- Connects a coolant hose to a radiator tank.
- Datum: the tank's flat outer face.
- Tank: brass, 1 mm thick, with a round hole of 26.1 mm. The joint must be tight and permanent.
- Hose: rubber, 28 mm bore. Its end stands 5 mm off the tank's face. A 10 mm wide worm-drive clip sits with its middle 17 mm from that face.
- Coolant at up to about 100 °C and 0.9 bar; the hose tugs as the engine shakes.
- The hose must not creep off when its clip loosens a little.
- Two per radiator, 800 a year.

The tank is brass, so a brass neck solders to it with one flux and one heat. C360 cuts freely, and at 800 a year bar turning needs no tooling.

A 26 mm spigot, 3 mm long, enters the 26.1 mm hole and leaves a gap that solder fills by itself. Behind it a collar of 31 mm lies on the tank's face. It is 5 mm long, so it also stops the hose at the right place.

The hose's seat is 28 mm. The clip covers it from 12 to 22 mm off the tank. From 28 mm on a bead rises to 29.6 mm, so a hose that starts to slide must stretch over it, clip and all. The pressure pushes with 0.09 × 616 = 55 N. In front of the bead the end tapers to 26.4 mm, which lets the hose start easily. The bore is 23 mm, leaving 2.5 mm of wall under the clip and 1.5 mm at the spigot.

CAD program (build123d, mm):

```python
"""Hose neck. For a hose of 28 bore, with a bead that keeps it on."""

from build123d import *

FORE = (1, 0, 0)
FAR = (0, 1, 0)
UP = (0, 0, 1)
DOWN = (0, 0, -1)
NECK_D = 28
NECK_L = 34
NECK_SPIGOT = 26


def outline(*corners):
    """A polygon; a corner's third number is its radius, or its chamfer if negative."""
    with BuildSketch() as s:
        Polygon(*[c[:2] for c in corners], align=None)
        for u, v, size in [c for c in corners if len(c) > 2]:
            (fillet if size > 0 else chamfer)(s.vertices().sort_by_distance((u, v, 0))[0], abs(size))
    return s.sketch


def turned(*profile, at=(0, 0, 0), way=FORE, mode=Mode.ADD):
    """Revolves corners (along, radius[, corner radius]) about the line through at."""
    side = Vector(way).cross(Vector(FAR if abs(Vector(way).normalized().Z) > 0.9 else DOWN))
    revolve(Plane(origin=at, x_dir=way, z_dir=side) * outline(*profile), Axis(at, way), mode=mode)


r, bore = NECK_D / 2, NECK_SPIGOT / 2 - 1.5
with BuildPart() as p:
    turned((-3, bore), (-3, NECK_SPIGOT / 2, -0.3), (0, NECK_SPIGOT / 2), (0, r + 1.5), (5, r + 1.5), (5, r), (NECK_L - 6, r), (NECK_L - 5.2, r + 0.8),
           (NECK_L - 3.5, r + 0.8), (NECK_L, r - 0.8), (NECK_L, bore, -0.3), way=UP)

result = p.part
```
